Three foam control surfaces on a drone, two ailerons and an elevator, are each moved by a pushrod. The horn is the lever that stands on the surface and takes the rod. One design for all three: 9,000 a year.

The datum is the surface's hinge line. The rod ends in a ball link held by an M2 screw; the ball sits 4.4 mm to one side of the horn's middle. The screw's hole has to come 2 to 6 mm behind the hinge line and about 14 mm above the skin. The foam is cut away to a vee at the hinge, so nothing can be fixed within 7 mm of that line. A stalled servo puts 18 N on the rod. The foam is soft, 6 to 17 mm thick, and may be clamped from below.

The hole belongs almost over the hinge, but the foot can't stand there. So the blade leans forward: its hole is 15 mm ahead of the foot's middle and 14 mm up, while the foot stands 17 to 19 mm behind the hinge line on sound foam. On the elevator that puts the hole 2 mm behind the line. The ailerons' skin falls aft and tips the horn back by 8°, so there the hole comes about 6 mm behind it, not 4.

It is moulded in glass-filled nylon, with the tool parted on the blade's middle plane. The foot thins a little to both sides for draft.

The blade is 2 mm thick and 14 mm long at its root. There 18 N x 13 mm gives under 4 MPa. The ball's offset bends it sideways near the eye, to about 15 MPa, still low. The eye is 6 mm across with a 2.1 mm hole.

Glue on soft foam could peel, so the 13 x 18 mm foot has a 4.6 mm boss that reaches 5.8 mm into the surface. A tapping screw from a plate underneath enters its 1.7 mm pilot hole and clamps the foam.

The model, in FreeCAD:

```python
"""Control horn. The origin is the middle of the foot's underside, 17 to 19 mm behind the hinge line; y runs aft and z up from the skin."""

import FreeCAD as App
import Part
from FreeCAD import Vector

PILOT = 1.7
HORN_BASE = (13, 18)
HORN_T = 2
HORN_HOLE = (-15, 14)
HORN_BOSS = (4.6, 5.8)


def pin(d, start, end):
    """A cylinder between two points."""
    way = Vector(*end) - Vector(*start)
    return Part.makeCylinder(d / 2, way.Length, Vector(*start), way)


def rectangle(u0, u1, v0, v1):
    return [(u0, v0), (u1, v0), (u1, v1), (u0, v1)]


def base_plate(width, length):
    """A foot for a piece that is moulded across x: it thins from the parting to both edges."""
    wires = [Part.makePolygon([Vector(x, y, z) for y, z in rectangle(-length / 2 + less, length / 2 - less, less - 0.15, 1.6 - less)], True)
             for x, less in ((-width / 2, 0.15), (0, 0), (width / 2, 0.15))]
    return Part.makeLoft(wires, True, True)


(y, z), (boss, depth) = HORN_HOLE, HORN_BOSS

outline = [(-7, 1), (7, 1), (y + 2, z + 2.2), (y - 2, z - 2.2)]
profile = Part.Face(Part.makePolygon([Vector(-HORN_T / 2, u, v) for u, v in outline], True))
web = profile.extrude(Vector(HORN_T, 0, 0))
eye = Vector(HORN_T / 2, y, z)
web = web.fuse(Part.makeCylinder(3, HORN_T, eye, Vector(-1, 0, 0))).removeSplitter()
web = web.cut(Part.makeCylinder(1.05, HORN_T, eye, Vector(-1, 0, 0)))

horn = base_plate(*HORN_BASE).multiFuse([web, pin(boss, (0, 0, 0.5), (0, 0, -depth))])
horn = horn.cut(pin(PILOT, (0, 0, 1), (0, 0, -depth))).removeSplitter()

result = horn
Part.show(result)
```
